The lower ends of a workbench's posts are cut sheet steel, close to shoes and mops. They need a cover.

- The post is 35 x 40 mm outside, with corner radii of 3 mm. It is a painted channel, open on one of its 35 mm sides.
- Measured from the post's end: beside the open side there is a slit only 3 mm wide, which reaches 27.5 mm up. The other sides are free.
- An M10 stud comes out on the post's axis. The foot's base begins 5.5 mm below the post's end and must still be able to rise by about 3 mm.
- The cover goes on by hand, without tools, and stays on when the bench is dragged or mopped round.
- It meets oil and cleaning water.
- Four per bench, 8,000 a year.

Holding on without tools suggests a part that grips by its own stretch, so the cap is a soft sleeve of TPE, injection moulded. The common styrenic grades swell in oil and would lose their grip, so it must be an oil-resistant grade, such as a TPE-V.

Its inside is 34.7 x 39.7 mm at the bottom, 0.3 mm under the post's size. The 0.5 degree draft that the mould needs opens it toward the mouth, where the grip would be lost. A rib 3 mm high, 34 x 39 mm inside, restores it there. The material is soft enough to be stripped off the core over this rib, so the mould needs no slides. The rib's upper chamfer leads the post in. A 0.4 mm chamfer opens the rib only to 34.8 x 39.8 mm, and the post's edge lands on the flat ledge beside it, 0.1 mm too far out on each side. The upper chamfer is therefore 0.55 mm, which opens the rib to 35.1 x 40.1 mm and runs out to within 0.01 mm of the wall along all four sides.

The wall is 2.5 mm all round, which fits the 3 mm slit. Only at the rib is it 3.1 mm thick; there the slit, narrowed a little by its paint, squeezes it by up to 0.25 mm, and the soft material gives way. The floor is also 2.5 mm and leaves the foot 3 mm to rise. The cap is 29 mm high and so ends 26.5 mm up the post, just below the slit's end. A 12 mm hole passes the M10 stud.

The model, in FreeCAD:

```python
"""Foot cap. A soft sleeve, stretched over the end of the post.

Origin in the middle of its underside; the post's end is at z = CAP_WALL.
"""

import math

import FreeCAD as App
import Part
from FreeCAD import Vector

POST_W, POST_D = 35, 40
CAP_H = 29
CAP_WALL = 2.5
CAP_GRIP, CAP_DRAFT, CAP_HOLE = 0.3, 0.5, 12
RIB_GRIP, RIB_Z, RIB_H = 1.0, 23, 3  # the rib inside a cap's mouth
RIB_LEAD = 0.55  # its upper chamfer, which leads the post in; the ledge there is only 0.555 wide


def rounded_rect(width, depth, radius, z):
    x, y = width / 2 - radius, depth / 2 - radius
    arcs = [
        Part.makeCircle(radius, Vector(cx, cy, z), Vector(0, 0, 1), start, start + 90)
        for cx, cy, start in ((x, y, 0), (-x, y, 90), (-x, -y, 180), (x, -y, 270))
    ]
    edges = []
    for i, arc in enumerate(arcs):
        previous = arcs[i - 1]
        edges.append(
            Part.makeLine(
                previous.valueAt(previous.LastParameter), arc.valueAt(arc.FirstParameter)
            )
        )
        edges.append(arc)
    return Part.Wire(edges)


def drafted_block(width, depth, radius, z):
    """A rounded block, CAP_H high, that widens upwards by CAP_DRAFT on each side."""
    grow = CAP_H * math.tan(math.radians(CAP_DRAFT))
    bottom = rounded_rect(width, depth, radius, z)
    top = rounded_rect(width + 2 * grow, depth + 2 * grow, radius + grow, z + CAP_H)
    return Part.makeLoft([bottom, top], True, True)


w, d = POST_W - CAP_GRIP, POST_D - CAP_GRIP
cap = drafted_block(w + 2 * CAP_WALL, d + 2 * CAP_WALL, CAP_WALL + 0.5, 0)
cap = cap.makeFillet(1, [e for e in cap.Edges if abs(e.CenterOfMass.z) < 0.01])
cavity = drafted_block(w, d, 0.5, CAP_WALL)
cap = cap.cut(cavity)
cap = cap.cut(Part.makeCylinder(CAP_HOLE / 2, CAP_WALL + 2, Vector(0, 0, -1)))

mouth_w, mouth_d = POST_W - RIB_GRIP, POST_D - RIB_GRIP
rib = Part.Face(rounded_rect(w + CAP_WALL, d + CAP_WALL, 0.5, RIB_Z)).extrude(Vector(0, 0, RIB_H))
rib = rib.cut(Part.Face(rounded_rect(mouth_w, mouth_d, 0.5, RIB_Z)).extrude(Vector(0, 0, RIB_H)))

# the rims of the rib's opening, above and below
rib_opening = App.BoundBox(
    -mouth_w / 2 - 0.1, -mouth_d / 2 - 0.1, RIB_Z - 1,
    mouth_w / 2 + 0.1, mouth_d / 2 + 0.1, RIB_Z + RIB_H + 1,
)
for rim_z, width in ((RIB_Z, 0.4), (RIB_Z + RIB_H, RIB_LEAD)):
    rim = [
        e
        for e in rib.Edges
        if rib_opening.isInside(e.BoundBox) and abs(e.CenterOfMass.z - rim_z) < 0.1
    ]
    rib = rib.makeChamfer(width, rim)

cap = cap.fuse(rib).removeSplitter()

result = cap
Part.show(result)
```
